Small guide wheels in a plotter run on M5 axles between two plates 22 mm apart, and a spacer on each side must hold the 9 mm wide wheel in the middle while the axle's nut, tightened to 1.5 N m, clamps the stack. The wheels have ball bearings flush with their sides, in two sizes: inner rings 6.6 and 7.6 mm across, outer rings starting at 7 and 8.1 mm; only the inner ring may be touched. The plates have 5.2 mm holes, but at one axle up to 7.2 mm and 0.8 mm off centre, and 21,000 spacers are needed a year.

The length follows from the gap: (22 - 9) / 2 = 6.5 mm. The bore is 5.1 mm, an easy fit on M5.

The end toward the bearing has a nose 6.5 mm across and 0.5 mm high. That is smaller than the smaller inner ring, so one spacer fits both bearings and its 9 mm shoulder stays 0.5 mm clear of the outer ring. A plain 9 mm sleeve would rub on the outer ring and brake the wheel. Toward the plate the full 9 mm spreads the load, and it just covers the off-centre hole, which reaches 4.4 mm from the axle.

The nut gives roughly 1,500 / (0.2 x 5) = 1,500 N. On the nose's 12.75 mm² that is 118 MPa, about half of what 6061-T6 bears before it yields, so aluminium will do and it turns fast. Each piece is turned and drilled from bar, parted off and faced to length, since the length centres the wheel. The shoulder's rim and the bore's edge at the plate are chamfered 0.3 mm. The nose's edges and the rim at the plate are only freed of burrs: a 0.3 mm chamfer would narrow the nose's thin face, and at the plate it would leave 4.2 mm from the axle, too little to cover the off-centre hole.

CAD program (FreeCAD, mm):

```python
"""Wheel spacer. The nose bears on the bearing's inner ring only."""

import FreeCAD as App
import Part
from FreeCAD import Vector

AXLE_SPAN = 22
WHEEL_W = 9
SPACER_D, SPACER_L, SPACER_BORE, SPACER_NOSE_D, SPACER_NOSE, SPACER_EDGE = 9, (AXLE_SPAN - WHEEL_W) / 2, 5.1, 6.5, 0.5, 0.3


def turned(*corners):
    """A solid of revolution about z through (r, z) corners."""
    points = [Vector(x, 0, z) for x, z in corners]
    face = Part.Face(Part.makePolygon(points + points[:1]))
    return face.revolve(Vector(0, 0, 0), Vector(0, 0, 1), 360)


r, shoulder = SPACER_D / 2, SPACER_L - SPACER_NOSE
spacer = turned((SPACER_BORE / 2, SPACER_EDGE), (SPACER_BORE / 2 + SPACER_EDGE, 0), (r, 0), (r, shoulder - SPACER_EDGE), (r - SPACER_EDGE, shoulder),
                (SPACER_NOSE_D / 2, shoulder), (SPACER_NOSE_D / 2, SPACER_L), (SPACER_BORE / 2, SPACER_L))

result = spacer
Part.show(result)
```
